- First gear of a small gear motor: sits on the motor's shaft and drives three acetal planets.
- Datum: the shaft's front end, z = 0, forward positive. The pinion ends flush with it.
- Motor shaft: 2.0 mm, plain and round. The pinion must never slip on it.
- Planets: 18 teeth, module 0.3, 20°, shift −0.3, centred 4.5 mm from the axis, from z −1.8 to +0.2. Backlash 0.06 mm a mesh.
- A fixed washer with a 5 mm hole surrounds it from z −1.9 to −2.2; a 6.2 mm bore follows behind.
- The next part in front is 0.3 mm away.
- 9,000 rpm free, 6.8 N mm at stall, both directions; greased, and it should be quiet.
- 200,000 a year.

At 9,000 rpm an eccentric pinion is heard, so teeth and bore must share one axis. The blank is turned from C360 brass bar, reamed, and hobbed on its own bore. Hobbing needs an open run, so the teeth go right through with no shoulder.

The centre distance and the 18-tooth planets give 12 teeth, shifted +0.3 to suit the planets and avoid undercut. The tips are 4.38 mm across, which passes the washer with 0.31 to spare all round.

It is 3 mm long: 1.8 mm meshes with the planets, and the rest adds grip on the shaft. The bore is 1.98 mm, a press fit of 0.02. Only 0.52 mm of metal lies under the tooth roots, and brass can yield a little there where a brittle material would split. I estimate a grip above 100 N mm against 6.8 at stall, still to be tested. A 0.15 mm chamfer at the front helps the teeth find the planets.

The model, in FreeCAD:

```python
"""Pinion. z = 0 is its rear face here; the front, the brief's datum, lies at z = 3."""

import FreeCAD as App
import Part
from FreeCAD import Vector
from math import acos, cos, degrees, pi, radians, sin, tan

MODULE, PRESSURE_ANGLE = 0.3, 20
SUN_TEETH = 12
SHIFT = 0.3  # plus on this pinion, minus on its planets
THINNING = 0.03  # off each tooth: half the backlash of a mesh
SUN_D = MODULE * (SUN_TEETH + 2 + 2 * SHIFT)
TOOTH_LEAD = 0.15
PINION_L = 3
PRESS = 0.02
ROTOR_D = 2
PINION_BORE = ROTOR_D - PRESS


def polar(r, angle):
    return Vector(r * cos(radians(angle)), r * sin(radians(angle)), 0)


def spline(points):
    curve = Part.BSplineCurve()
    curve.interpolate(points)
    return curve.toShape()


def gear_outline(teeth, shift, thinning=THINNING, addendum=1, dedendum=1.4, foot=0.5):
    """Involute spur gear with a tooth on +x. The flanks end `foot` modules above the round root."""
    pitch_r, alpha, step = MODULE * teeth / 2, radians(PRESSURE_ANGLE), 360 / teeth
    tip_r, root_r = pitch_r + MODULE * (shift + addendum), pitch_r + MODULE * (shift - dedendum)
    foot_r, thickness = root_r + foot * MODULE, MODULE * (pi / 2 + 2 * shift * tan(alpha)) - thinning

    def half_angle(r):
        slope = acos(min(1, pitch_r * cos(alpha) / r))
        return degrees(thickness / (2 * pitch_r) + tan(alpha) - alpha - tan(slope) + slope)

    radii = [foot_r + (tip_r - foot_r) * k / 4 for k in range(5)]
    edges = []
    for a in (k * step for k in range(teeth)):
        rise = [polar(r, a - half_angle(r)) for r in radii]
        fall = [polar(r, a + half_angle(r)) for r in reversed(radii)]
        next_foot = polar(foot_r, a + step - half_angle(foot_r))
        edges += [
            spline(rise),
            Part.Arc(rise[-1], polar(tip_r, a), fall[0]).toShape(),
            spline(fall),
            Part.Arc(fall[-1], polar(root_r, a + step / 2), next_foot).toShape(),
        ]
    return Part.Wire(edges)


outline = gear_outline(SUN_TEETH, SHIFT, addendum=1.1, dedendum=1.25, foot=0.1)
teeth = Part.Face(outline).extrude(Vector(0, 0, PINION_L))

blank = Part.makeCylinder(SUN_D / 2, PINION_L)
front_edges = [e for e in blank.Edges if e.BoundBox.ZMin > PINION_L - 0.01]
blank = blank.makeChamfer(TOOTH_LEAD, front_edges)
# Half a tooth round, so that the seam of the blank falls in a gap
blank = blank.rotated(Vector(0, 0, 0), Vector(0, 0, 1), 180 / SUN_TEETH)

bore = Part.makeCylinder(PINION_BORE / 2, PINION_L + 2, Vector(0, 0, -1))

result = blank.common(teeth).cut(bore)
Part.show(result)
```
